A lamp stands inside a helium hull, above a port in the belly. This part closes the port and carries the lamp, and it must unscrew by hand for service.

Take the port's outer face as zero and measure inward. The port is 32 mm outside. It has a smooth bore of 24.7 mm from 0 to 4 mm, then an M24 × 1.5 thread to 14 mm. The lamp weighs 35 g and sits on an aluminium tube, 8 mm outside and 200 mm long, which your part must hold upright. Its 4 mm lead comes down the tube and out through a soft bush, 6.4 mm outside when free. The joint must hold gas. Indoor use; 30 a year.

Thirty round pieces with a thread are lathe work. PVC bar is light, cuts a clean thread and takes glue well.

The seal sits in the port's smooth bore. A groove 21.5 mm in diameter and 3 mm wide takes a 21 × 2 O-ring. The gap is (24.7 − 21.5) / 2 = 1.6 mm, so the 2 mm ring is squeezed by 20%. The groove is also the thread's run-out. The M24 × 1.5 thread follows, down to 12 mm.

The head is 36 mm across and 7 mm thick. It stops on the port's face, so the ring always sits at the same depth, and it overhangs the port by 2 mm all round for the fingers.

The tube's seat is 8.1 mm wide and 12 mm deep, which leaves room for glue and holds the lamp upright. A 6 mm hole goes on through the head and squeezes the 6.4 mm bush round the lead.

The model, in CadQuery:

```python
"""Lamp plug. z = 0 is the port's outer face and z points outward, so the brief's depths are negative here."""

import cadquery as cq

PORT_THREAD = 24
PLUG_HEAD_D, PLUG_HEAD_T, PLUG_L, PLUG_GROOVE_D, PLUG_GROOVE_W, PLUG_HOLE = 36, 7, 12, 21.5, 3, 6
STEM_D = 8
STEM_SEAT = 12
STEM_PLAY = 0.1


def half_section(*points):
    """The half section of a round piece about z, from its corners (radius, z)."""
    return cq.Workplane("XZ").polyline(points).close()


head, seat = PLUG_HEAD_D / 2, (STEM_D + STEM_PLAY) / 2
# M24 x 1.5; the groove is the thread's relief and the O-ring's seat
plug = half_section(
    (PLUG_HOLE / 2, PLUG_HEAD_T),
    (head - 1, PLUG_HEAD_T),
    (head, PLUG_HEAD_T - 1),
    (head, 0),
    (PLUG_GROOVE_D / 2, 0),
    (PLUG_GROOVE_D / 2, -PLUG_GROOVE_W),
    (PORT_THREAD / 2, -PLUG_GROOVE_W),
    (PORT_THREAD / 2, 1 - PLUG_L),
    (PORT_THREAD / 2 - 1, -PLUG_L),
    (seat, -PLUG_L),
    (seat, STEM_SEAT - PLUG_L),
    (PLUG_HOLE / 2, STEM_SEAT - PLUG_L),
).revolve(360, (0, 0, 0), (0, 1, 0))

result = plug
```
